- Front half of the shell over a robot's right shoulder; it rolls outward with the arm, 0 to 70 degrees.
- Datum: centre of the shoulder, where a 28 mm shaft arrives from the torso. It turns about its own axis, from 30 degrees back to 120 forward, and takes the shell with it. Seen from the shell, the shaft sweeps from level to 70 degrees up.
- A visor on the shaft covers its way from inside the shell. It is part of a sphere, 39.3 mm in radius and 36 mm wide, and reaches from 35 degrees below the shaft to 100 above.
- The torso's side is 46 mm away. The upper arm, 85 mm across, starts 45.6 mm below.
- A servo cradle leaves through the underside: 41.3 mm wide, 56 mm from front to back, with screw heads 3 mm proud on its flanks.
- The back half meets it on the shoulder's mid-plane. Its two posts, 33 mm to each side and 37 mm below the datum, have sockets 5.8 mm wide that end 1.2 mm behind that plane, with 3.4 mm screw holes from behind.
- Guests see and touch it.
- 60 a year.

I print this half in nylon, 2.2 mm thick, then fill, sand and paint it; at 60 a year the slot and the posts cost no tool. The outside is a slightly squared dome, 85 mm across and 42.5 mm high, that runs straight down below the centre. That clears the torso by about 3.5 mm, matches the upper arm's 85 mm and ends 0.6 mm above it.

The slot is 30 mm wide, 1 mm more than the shaft on each side, and runs from level to 70 degrees up. This piece has the front half of it. The visor runs 1 mm inside the wall, but alone it doesn't cover the whole slot: with the arm at 70 degrees, it leaves a hole 30 mm wide and 38 mm long open below it, and its edge shears a finger when the arm comes down. So a pleated bellows 36 mm wide follows the visor and closes that hole. I ask the visor's designer for it, glued inside the visor's low edge. Its other end is a clip, 22 mm long and 1 mm thick, that snaps over the post under the slot, half on this piece and half on the back, so neither needs a new shape. The back goes on first, then the clip, and this half's post slides into it. Between visor and clip the bellows stretches from 9 to 54 mm; six folds 6 mm deep give it 72 mm of cloth, and at 0.3 mm thick they pack into about 4 mm. It is soft and hangs up to 10 mm behind the shell's face, up to 7 mm deeper than the visor's outside, so a finger may still meet the edge, even if it only rests on the cloth. Until it is fitted, and a dummy finger pressed into it comes out unpinched as the arm comes down, the roll must stay under 15 degrees among guests. The bellows is a piece of its own, so the model below shows only the post that holds it. The opening underneath is 52.3 mm wide, so the cradle's screw heads pass, and reaches 28.3 mm forward.

Two 9 mm posts carry 5.4 mm noses that bottom in the back half's sockets and so set the seam to 0.4 mm at the posts. Nothing sets it at the crown, 80 mm higher, where an error of 0.05 mm across a nose shows as 0.7 mm; so I file the noses until the seam is even. Pilot holes of 2.3 mm through the noses take 2.9 mm tapping screws from the back, and no screw shows in front.

The part in FreeCAD (millimetres):

```python
"""Right shoulder front."""

import math
import FreeCAD as App
import Part
from FreeCAD import Vector

FAR = 60
PILOT = {2.9: 2.3}  # for tapping screws in nylon
POST_D, POST_NOSE = 9, 5.4  # screw posts across the seams of printed shells
POST_SOCKET = (5.8, 1.2)  # socket for the nose: width, depth
RANGE = {"roll": (0, 70)}
PRINTED_WALL = 2.2
SEAM = 0.2
BALL_R, BALL_FULL, BALL_SEAM = 42.5, 2.3, 45
SHAFT_HEAD = 28
ARM_BAR = (41.275, 28.575)  # width and height
CRADLE_L = 56
BALL_POSTS = [(-33, -37), (33, -37)]  # the first, under the slot, also holds the clip of the bellows


def spaced(line, count):
    """Points that divide a fine polyline into equal steps."""
    run = [0]
    for a, b in zip(line, line[1:]):
        run.append(run[-1] + math.dist(a, b))
    points = []
    for k in range(count + 1):
        s = run[-1] * k / count
        i = min(sum(u <= s for u in run), len(run) - 1) - 1
        t = (s - run[i]) / (run[i + 1] - run[i])
        points.append(tuple(u + (v - u) * t for u, v in zip(line[i], line[i + 1])))
    return points


def arch(half, depth, full):
    """Quarter of a rounded outline, from (half, 0) to (0, depth)."""
    points = []
    for turn in (math.pi * k / 360 for k in range(181)):
        reach = (abs(math.cos(turn)) ** full + abs(math.sin(turn)) ** full) ** (-1 / full)
        points.append((half * reach * math.cos(turn), depth * reach * math.sin(turn)))
    return points


def slab(x=(-FAR, FAR), y=(-FAR, FAR), z=(-FAR, FAR)):
    """A block between limits."""
    return Part.makeBox(x[1] - x[0], y[1] - y[0], z[1] - z[0], Vector(x[0], y[0], z[0]))


FRONT = App.Placement(Vector(0, 0, 0), App.Rotation(Vector(1, 0, 0), 90))


def rods(d, z, places):
    """Cylinders square to the front plane, between two heights over it."""
    return [
        Part.makeCylinder(d / 2, z[1] - z[0], Vector(x, y, z[0])).transformed(FRONT.toMatrix())
        for x, y in places
    ]


def shoulder_body(wall):
    r = BALL_R - wall
    dome = Part.BSplineCurve()
    dome.interpolate(
        Points=[Vector(x, 0, z) for x, z in spaced(arch(r, r, BALL_FULL), 6)],
        InitialTangent=Vector(0, 0, 1),
        FinalTangent=Vector(-1, 0, 0),
    )
    sides = Part.makePolygon([
        Vector(0, 0, r),
        Vector(0, 0, -BALL_SEAM - wall),
        Vector(r, 0, -BALL_SEAM - wall),
        Vector(r, 0, 0),
    ])
    profile = Part.Face(Part.Wire([dome.toShape()] + sides.Edges))
    return profile.revolve(Vector(0, 0, 0), Vector(0, 0, 1), 360)


def shoulder_front():
    slot, swing = SHAFT_HEAD + 2, RANGE["roll"][1]

    room = shoulder_body(PRINTED_WALL).common(slab(z=(3.5 - BALL_SEAM, FAR)))
    room = room.cut(rods(POST_D, (-FAR, FAR), BALL_POSTS))

    p = shoulder_body(0).cut(room)

    width, length = ARM_BAR[0] + 11, CRADLE_L + 0.6
    pad = slab((-width / 2, width / 2), (-length / 2, length / 2), (-FAR, 3.6 - BALL_SEAM))
    upright = [e for e in pad.Edges if e.BoundBox.ZLength > 1]
    p = p.cut(pad.makeFillet(3, upright))

    for angle in (0, swing):
        a = math.radians(angle)
        p = p.cut(Part.makeCylinder(slot / 2, FAR, Vector(0, 0, 0), Vector(-math.cos(a), 0, math.sin(a))))
    a = math.radians(swing)
    sector = Part.makePolygon([
        Vector(0, slot / 2, 0),
        Vector(-90, slot / 2, 0),
        Vector(-90 * math.cos(a), slot / 2, 90 * math.sin(a)),
        Vector(0, slot / 2, 0),
    ])
    p = p.cut(Part.Face(sector).extrude(Vector(0, -slot, 0)))

    # Keeps the front half.
    p = p.common(slab(y=(-FAR, -SEAM)))

    # The front half has a nose and a pilot hole in each post.
    p = p.fuse(rods(POST_NOSE, (-POST_SOCKET[1], 1), BALL_POSTS))
    return p.cut(rods(PILOT[2.9], (-2, 8.5), BALL_POSTS))


result = shoulder_front().mirror(Vector(0, 0, 0), Vector(1, 0, 0))
Part.show(result)
```
